- Needed: 800 a year, two for each warehouse robot.
- Job: to cover the upper end of the robot and let cooling air through.
- Datum: x from the middle of the end, y outward from the metal end plate, z up from the track.
- Seats: four M4 threads facing out at y = 34, x = ±196, z = 541 and 735.
- Air: the plate has a fan grille of 76 diameter, 182 to one side at z = 650, and slots on the other side from 72 to 226 out, z = 565 to 715. The slots already keep fingers out.
- Middle: the plate is open for a wheel lift, 72 wide up to z = 740 and 116 wide below z = 585. The lift's housing and motor stand out to y = 10. Its screw and nut move below z = 550, and its coupling turns behind a 24 mm hole at z = 589. Its moving plate rises to z = 530 and stands out to y = 19.
- Below: a moving cover on the same face rises from z = 483 to z = 513.
- Above: the robot's cap begins at z = 803. Hatch screws at z = 822 stay in reach with the cap off.
- Room: x within ±277, y up to 42, as other robots pass close by.
- Indoors, dusty; no load but a hand's push.

The cover must pass air over most of its face and stay clear of a moving neighbour. It is vacuum formed in 3 mm ABS, and the vents are routed afterwards, so the forming tool stays plain.

It measures 542 by 239 mm at its open edge and starts at z = 518, 5 mm above the highest point of the cover below. Sides 15 mm deep with 3° of draft and a 9 mm edge radius stiffen the flat face.

The vents are 22 mm squares at 44 mm pitch, eleven across and four down, and one of them is lengthened into a window of 26 by 48. Between their bars they open about 15,400 mm², 3.4 times the fan's 4,540 mm². The rows run right across, so they serve the fan and the slots, and one piece fits both ends.

The bars are there for fingers: in the middle, where the plate is open, a finger would pass a plain 22 mm vent or 26 mm window and reach the moving wheel lift. So each vent keeps a 6 mm bar down its middle, which leaves two slots 8 wide, and the window two 4 mm bars, which leave three slots 6 wide. ISO 13857 asks for 20 mm behind a slot of 8 and 10 mm behind one of 6; the nearest moving parts lie at least 24 and 15 mm behind. A 6 mm bar across the window shortens the thin ones from 48 to 21 mm: under a finger's push of 50 N they bend at 22 MPa instead of 50, and ABS yields at about 40.

The gap to the cover below stays open to fingers. It shrinks from 35 to 5 mm and can crush one, so a warning label of 100 by 20 mm is stuck on the flat strip above the lower edge, to the right of the window, and the robot must be switched off before hands go near.

The face rests on the seats at y = 34 and ends at 37. Screw heads add some 2 mm and stay inside the limit.

CAD program (build123d, mm):

```python
"""Upper end cover, seen from outside: x to the right from the middle of the end, y up from the track,
z outward from the open edge, which lies 22 out from the end plate."""

import math
from build123d import *

X, Y, Z = (1, 0, 0), (0, 1, 0), (0, 0, 1)
CLEAR = {3: 3.4, 4: 4.5, 5: 5.5, 6: 6.6, 8: 9.0, 16: 16.5}


def quad(x, y):
    return [(x, y), (-x, y), (-x, -y), (x, -y)]


def mirrored(half):
    """A symmetric outline from the corners of its +x half."""
    return [*half, *((-c[0], *c[1:]) for c in reversed(half))]


SKIN = 3
DRAFT = 3
CELL_PITCH, COLUMNS, ROWS = 44, 11, 4
UPPER = mirrored([(271, 518, 34), (271, 757, 34)])
UPPER_DEPTH = 15
UPPER_EDGE = 9
VENT, VENT_R, VENT_TOP, VENT_WINDOW, VENT_WINDOW_Z = 22, 2.5, 701, (26, 48), 556  # a 5 mm cutter routes every slot
VENT_BARS, WINDOW_BARS = (6, 0), (4, 6)  # widths of the upright and level bars, which keep fingers off the wheel lift
UPPER_SCREWS = [(u, 638 + z) for u, z in quad(196, 97)]


def level(points, z):
    return [(x, y, z) for x, y in points]


def outline(corners):
    """A face through corners (x, y), or (x, y, radius) where they are rounded."""
    ends = []
    for before, here, after in zip([corners[-1], *corners], corners, [*corners[1:], corners[0]]):
        p = Vector(here[:2])
        if len(here) < 3:
            ends.append((p, None, p))
            continue
        a, b = (Vector(before[:2]) - p).normalized(), (Vector(after[:2]) - p).normalized()
        half = math.acos(a.dot(b)) / 2
        reach = here[2] / math.tan(half)
        ends.append((p + a * reach, p + (a + b).normalized() * (here[2] / math.sin(half) - here[2]), p + b * reach))
    edges = []
    for (start, middle, end), following in zip(ends, [*ends[1:], ends[0]]):
        if middle is not None:
            edges.append(Edge.make_three_point_arc(start, middle, end))
        if (following[0] - end).length > 1e-6:
            edges.append(Edge.make_line(end, following[0]))
    return Face(Wire(edges))


def along(at, way):
    """A place whose z points that way."""
    return Plane(at, x_dir=Y if abs(way[0]) > 0.99 else X, z_dir=way).location


def rods(d, length, starts=((0, 0, 0),), way=Z, mode=Mode.ADD):
    with Locations(*(along(at, way) for at in starts)):
        Cylinder(d / 2, length, align=(Align.CENTER, Align.CENTER, Align.MIN), mode=mode)


def cushion(corners, depth, edge, inset=0):
    """The drafted body of a formed cover, open edge on z = 0; inset by the skin, it is the room inside."""
    with BuildPart() as body:
        with BuildSketch():
            add(outline(corners))
            if inset:
                offset(amount=-inset)
        extrude(amount=depth - inset, taper=DRAFT)
        fillet(body.faces().sort_by(Axis.Z)[-1].edges(), edge - inset)
    return body.part


def cells(top):
    return [((c - COLUMNS // 2) * CELL_PITCH, top - r * CELL_PITCH) for r in range(ROWS) for c in range(COLUMNS)]


def upper_cover_body(inset=0):
    return cushion(UPPER, UPPER_DEPTH, UPPER_EDGE, inset)


def barred(size, bars, slots):
    """An opening that its bars part into so many slots across and down."""
    slot = [(size[k] - (slots[k] - 1) * bars[k]) / slots[k] for k in (0, 1)]
    with GridLocations(slot[0] + bars[0], slot[1] + bars[1], *slots):
        RectangleRounded(*slot, VENT_R)


def vent_openings():
    window_cell = (-CELL_PITCH, VENT_TOP - (ROWS - 1) * CELL_PITCH)  # the window takes this vent's place
    with BuildSketch() as openings:
        with Locations(*[cell for cell in cells(VENT_TOP) if cell != window_cell]):
            barred((VENT, VENT), VENT_BARS, (2, 1))
        with Locations((-CELL_PITCH, VENT_WINDOW_Z)):
            barred(VENT_WINDOW, WINDOW_BARS, (3, 2))
    return openings.sketch


with BuildPart() as cover:
    add(upper_cover_body())
    add(upper_cover_body(SKIN), mode=Mode.SUBTRACT)
    extrude(vent_openings(), UPPER_DEPTH, mode=Mode.SUBTRACT)
    rods(CLEAR[5], UPPER_DEPTH, level(UPPER_SCREWS, 0), mode=Mode.SUBTRACT)

result = cover.part
```
